Two of these hubs carry a floor robot, so 120,000 are needed a year; each joins a steel axle to a soft tyre 20 mm wide and 67 mm in outer diameter, which is moulded onto it afterwards and needs about 4 mm of depth. Measured from the wheel's mid-plane along the axle, the knurled axle end is 4.3 mm in diameter and runs from -9 to a shoulder at +2.8 mm, a fixed bearing boss 11.4 mm across ends at +3 mm, and the gearbox wall stands at +11 mm. The wheel bears 13 N, passes up to 0.5 N m and meets dust and damp floors.

The tyre leaves a hub of about 59 mm diameter, and the bearing boss reaches almost to its middle. So I make a thin rim on a central web, open toward the gearbox.

It is moulded in ABS. The rim is 19 mm wide and has its crest of 29.7 mm radius at mid-width, falling by 0.2 mm to each edge. The mould parts at that crest, and the tyre covers both the line and the gate mark. The web is 2 mm thick and lies 2 mm clear of the bearing boss. Six ribs of 1.4 mm stiffen it on the free side.

The axle is pressed into a 4.24 mm bore until the hub meets the shoulder. The tight length is 5.6 mm; beyond it the bore is slightly wider. At 0.5 N m the knurl's surface carries 233 N over 76 mm², about 3 MPa. The roots of rim and web have 1 mm radii.

The model, in CadQuery:

```python
"""Wheel hub."""

import math
import cadquery as cq

DRAFT = 0.6
COVE = 1
RIB_COVE = 0.5
TRACK = 217
TYRE_W = 20
HUB_R = 29.7
ARM_Y = 119.5
BUSH_L = 3
BUSH_Z = (-8, 0.5)
HUB_SEAT = 4.3
AXLE_SHOULDERS = (BUSH_Z[0] - 0.2, BUSH_Z[1] + BUSH_L + 0.2)  # the hub's face and the gear's


def lean(height):
    """How far a drafted wall moves over that height."""
    return height * math.tan(math.radians(DRAFT))


def turned(profile):
    """A profile of (radius, z), revolved about the Z axis."""
    return cq.Workplane("XZ").polyline(profile).close().revolve(360, (0, 0, 0), (0, 1, 0))


def rim_profile():
    half = TYRE_W / 2 - 0.5
    return [(HUB_R - 0.2, -half), (HUB_R, 0), (HUB_R - 0.2, half)]


half, face = TYRE_W / 2 - 0.5, AXLE_SHOULDERS[0] + ARM_Y - TRACK / 2
rib_z = -half + 1.5


def is_rib_cove(edge):
    """The hollow edges around the ribs and at the foot of the boss."""
    z = edge.Center().z
    if edge.geomType() == "LINE":
        return abs(z + 1) < 0.01
    if edge.geomType() == "CIRCLE":
        return abs(z - rib_z) < 0.01 or (abs(abs(z) - 1) < 0.01 and edge.radius() < 5)
    return True


part = turned([*rim_profile(), (HUB_R - 1.8, half), (HUB_R - 2, 1), (4.4, 1), (4.3, face), (0, face),
               (0, -half), (4.3, -half), (4.5, -1), (HUB_R - 2, -1), (HUB_R - 1.8, -half)])
part = (
    part.edges("%CIRCLE")
    .filter(lambda edge: abs(edge.radius() - (HUB_R - 2)) < 0.01)
    .fillet(COVE)
)

rib = (
    cq.Workplane("XY", origin=(0, 0, -0.5))
    .center((4 + HUB_R - 1) / 2, 0)
    .rect(HUB_R - 1 - 4, 1.4)
    .extrude(rib_z + 0.5, taper=DRAFT)
)
for a in range(0, 360, 60):
    part = part.union(rib.rotate((0, 0, 0), (0, 0, 1), a))
part = part.edges().filter(is_rib_cove).fillet(RIB_COVE)

seat_r, pin_r = HUB_SEAT / 2 - 0.03, HUB_SEAT / 2 + 0.01
bore = turned([(0, -half - 0.1), (pin_r + lean(half + 0.1 - face), -half - 0.1), (pin_r, -face),
               (seat_r, -face), (seat_r, 20), (0, 20)])

result = part.cut(bore)
```
